Each rear foot of a 248 g camera drone ends in a hard plastic sole whose flat measures 4.2 x 6.2 mm, with corners rounded by about 1 mm. On a smooth table it slides and clicks, so the sole needs something soft that grips. At rest a rear foot carries about 0.56 N; a clumsy landing pushes it sideways with 7 N. The addition may raise the foot by 0.8 to 1.5 mm, must stay within the flat, and has to survive grit, damp grass and 0 to 40 °C. With two to a craft, 100,000 a year are needed.

Grip and a little cushioning are all that is asked, so a plain piece of rubber is enough. It measures 3.8 x 5.8 mm with 1 mm corners. That keeps its edge 0.2 mm inside the sole's flat, where a shoe or a stone is less likely to catch and peel it.

It is 1 mm thick, within the permitted height. Adhesive holds it: 7 N over 21 mm² is 0.33 MPa in shear, a moderate load for a bonded rubber pad. A peg or a groove would need a moulded part and a more complicated foot for no gain.

With parallel faces and one outline, the pad can be cut from sheet on a steel-rule die. At 100,000 a year that costs much less than moulding pieces this small one by one.

The part in CadQuery (millimetres):

```python
"""Foot pad."""

import cadquery as cq

FOOT_SOLE = (5.8, 7.8)
PAD_T = 1

result = (
    cq.Workplane("XY")
    .rect(FOOT_SOLE[0] - 2, FOOT_SOLE[1] - 2)
    .extrude(PAD_T)
    .edges("|Z")
    .fillet(1)
)
```
